Background: a carriage drives itself along a steel box beam by a pinion that runs under a toothed rack. The rack needs a straight seat on the beam's back face. Heights are from the line of the rack's screws, 33 mm below the beam's top.

Requirements:
- Rack: module 2, 2,677 mm long, 22 M6 screws at 125 mm pitch that reach 8 mm behind it. Its top edge is at +10 mm.
- The pinion's teeth rise to −12 mm and must touch nothing but the rack.
- Thrust is 2.7 kN either way along the beam, and the mesh pushes the rack up with 1.0 kN.
- A separate welded strip, 5.5 × 4 mm, takes that upward push along the rack's top edge.
- The beam's flat face ends at +21 mm, where its corner starts.
- The welded beam is straight only to 0.3 mm.
- One for each machine, 100 machines a year.

The mesh always pushes the rack upward, so its support belongs above it. The bar therefore has a ground seat from −8 to +10 mm and a raw 10 mm ledge above that, where the strip is welded. The strip fills 5.5 mm of the ledge and the weld has the rest. The screws then mainly clamp, with 2.7 kN / 22 = 123 N of thrust each.

The lower edge at −8 mm keeps 4 mm from the pinion's tips. The upper edge at +20 mm stays on the beam's flat face, 1 mm short of its corner.

It is S235 flat bar, sawn to the rack's length and welded to the beam. The seat is ground afterwards from 12.5 to 12 mm, which removes the 0.3 mm error. The M6 holes are then drilled and tapped through it, with more thread than the screws' 8 mm.

CAD program (OpenSCAD, mm):

```openscad
// Rack pad, laid flat: y is the height from the line of the screws, and z = 0 lies on the beam's back face.
//
// RACK_TOP, RACK_SCREW_Z and RACK_PAD_LOW are heights from the beam's top.

$fn = 96;
eps = 0.01;

function row(count, pitch) = [for (k = [0 : count - 1]) pitch * (k - (count - 1) / 2)];

PAD_STOCK = 0.5;
RACK_MODULE = 2;
RACK_TEETH = 426;
RACK_TOP = -23;
RACK_LENGTH = round(RACK_TEETH * RACK_MODULE * PI);
RACK_SCREWS = row(22, 125);
RACK_SCREW_Z = -33;
RACK_PAD_T = 12;
RACK_PAD_LOW = -41;
RACK_LEDGE = 10;  // the mesh presses the rack up against its shoulder
RACK_PAD_TAP = 6;  // M6, through
RACK_SEAT = [RACK_PAD_LOW - RACK_SCREW_Z, RACK_TOP - RACK_SCREW_Z];  // from the line of the screws

// Extrudes an outline (y, z) from x0 to x1.
module along(x0, x1) {
    translate([x0, 0, 0])
        rotate([90, 0, 90])
            linear_extrude(height = x1 - x0)
                children();
}

module pad(length, seat, ledge, thickness) {
    start = seat[0];
    end = seat[1];
    raw = thickness + PAD_STOCK;

    difference() {
        along(-length / 2, length / 2)
            polygon([
                [start, 0],
                [end + ledge, 0],
                [end + ledge, raw],
                [end, raw],
                [end, thickness],
                [start, thickness]
            ]);

        for (x = RACK_SCREWS)
            translate([x, 0, -eps])
                cylinder(h = thickness + 2 * eps, d = RACK_PAD_TAP);
    }
}

pad(RACK_LENGTH, RACK_SEAT, RACK_LEDGE, RACK_PAD_T);
```
